This board insulates the back of a heated cabinet: a chamber at up to 50 °C in front, the electrical bay behind. It lies on the rear panel's inner face, our datum plane. Positions are x/z in mm from the cabinet's centreline and the bench.

Neighbouring boards end at x ±279 and z 154 and 869. The chamber's back is 34.5 mm from the datum; keep 8 mm before it for wires.

Passing through, up to 13 mm across: 110/348, ±25/488, -22/270, 0/748, ±30/718, ±30/778, -60/420, -170/540. Up to 27 mm: ±76/275, ±80/640, 28/228. A 32 mm tube: 195/774.

Leave room for screw tips and fittings, up to 6 mm deep, at -267/723, 267/690, ±267/420, -238/438, -238/660, 238/352, -10/170, 70/170, 130/170, 200/200, 102/297, 102/335, ±58/535, -237/295, -237/409, -95/295, -95/409, -166/305.

It bears only its own weight. 3,000 a year.

The board carries nothing, so light rigid polyurethane foam does the job. With 17 passages and 20 screw positions, cutting each one by hand would cost more than the foam. At 3,000 a year a mould that forms them all is the better buy.

The board is 556 × 713 mm, which leaves 1 mm to the neighbouring boards all round. It is 25 mm thick. That leaves 9.5 mm of air before the chamber, enough for the wires.

Passages are 17 mm for tubes, studs and grommets, 28 mm for the five large grommets and 34 mm for the 32 mm tube. The screws get blind conical pockets, 10 mm wide at the panel and 9 mm deep, so the insulation stays closed in front of them.

The mould opens front to back. The outer sides taper by 1.5° and the pockets narrow inwards, so the board releases.

The part in CadQuery (millimetres):

```python
"""Back foam. The datum, the rear panel's inner face, lies at y = 1.5; the chamber is toward +y."""

import math

import cadquery as cq

T = 1
T2 = 1.5
W = 620
H = 900
X = W / 2
DECK_Z = 124
FOAM_T = 30
BACK_FOAM_T = 25
COVER_SCREW_X = 267
LINK_Z = (440, 658)
SUPPLY_Z = (135, 350)
PORT_X = 195
PORT_Z = 774
PORT_BORE = 30
FAN_Z = 748
MOTOR_PITCH = 60
LAMP_X = 76
LAMP_Z = 275
STEM_ACCESS = 26
LEVEL_Z = 228
LEVEL_LEAD_X = 28
GAS_Z = 316
VALVE_X = 110
SENSOR_Z = 520
HOSE_SPAN = 32
BREATHER = (-22, 270)
SENSOR_RISE = 15
BOARD_X = -166
BOARD_Z = 335
BOARD_HOLES = [(u, v) for u in (-71, 71) for v in (-40, 74)] + [(0, -30)]
BALLAST, EARTH, BOND = (30, 170), (200, 200), (130, 170)  # the cord's earth has a screw of its own
JACKET_LEAD = (-60, 420)
SWITCH_LEAD = (-170, 540)
SIDES = (-1, 1)
TAPER = 1.5


def bores(places, r1, r2, depth):
    """Round tools at (x, z) places, from the foam's rear face (r1) towards the front (r2)."""
    cone = cq.Solid.makeCone(r1, r2, depth, cq.Vector(0, 0, 0), cq.Vector(0, 0, -1))
    return (
        cq.Workplane("XZ", origin=(0, T2, 0))
        .pushPoints(places)
        .eachpoint(lambda loc: cone.moved(loc), True)
    )


COVER_HOOKS = [(-COVER_SCREW_X, 723), (COVER_SCREW_X, 690)]
COVER_SPARES = [(s * COVER_SCREW_X, 420) for s in SIDES]
LINK_SCREWS = [(-238, z) for z in (LINK_Z[0] - 2, LINK_Z[1] + 2)]
SUPPLY_SCREWS = [(238, z) for z in (SUPPLY_Z[0] - 2, SUPPLY_Z[1] + 2)]
STEMS = [(-LAMP_X, LAMP_Z), (LAMP_X, LAMP_Z), (-80, 640), (80, 640), (LEVEL_LEAD_X, LEVEL_Z)]  # lamp holders, probes, the water sensor's lead
GAS_TUBES = [(VALVE_X, GAS_Z + HOSE_SPAN), (-25, SENSOR_Z - HOSE_SPAN), (25, SENSOR_Z - HOSE_SPAN), BREATHER]
PORT, SHAFT = (PORT_X, PORT_Z), (0, FAN_Z)
UNIT_SCREWS = [(BALLAST[0] + s * 40, BALLAST[1]) for s in SIDES] + [(VALVE_X - 8, GAS_Z + s * 19) for s in SIDES]
SENSOR_SCREWS = [(s * 58, SENSOR_Z + SENSOR_RISE) for s in SIDES]
MOTOR_SCREWS = [(s * MOTOR_PITCH / 2, FAN_Z + t * MOTOR_PITCH / 2) for s in SIDES for t in SIDES]
STANDOFFS = [(BOARD_X + u, BOARD_Z + v) for u, v in BOARD_HOLES]

middle = (H - T + DECK_Z) / 2
passages = (GAS_TUBES + MOTOR_SCREWS + [SHAFT, JACKET_LEAD, SWITCH_LEAD], 17), (STEMS, STEM_ACCESS + 2), ([PORT], PORT_BORE + 4)

outline = (
    cq.Sketch()
    .rect(H - T - DECK_Z - 2 * FOAM_T - 2, 2 * (X - FOAM_T - 2))
    .vertices()
    .fillet(3)
)
foam = (
    cq.Workplane("ZX", origin=(0, T2, middle))
    .placeSketch(outline)
    .extrude(BACK_FOAM_T, taper=TAPER)
)

# the passages widen towards the front
flare = BACK_FOAM_T * math.tan(math.radians(TAPER))
for places, d in passages:
    foam = foam.cut(bores(places, d / 2, d / 2 + flare, BACK_FOAM_T))

screws = COVER_HOOKS + COVER_SPARES + LINK_SCREWS + SUPPLY_SCREWS[1:] + UNIT_SCREWS + SENSOR_SCREWS + STANDOFFS + [EARTH, BOND]
foam = foam.cut(bores(screws, 5, 4, 9))  # room for the screws' tips

result = foam
```
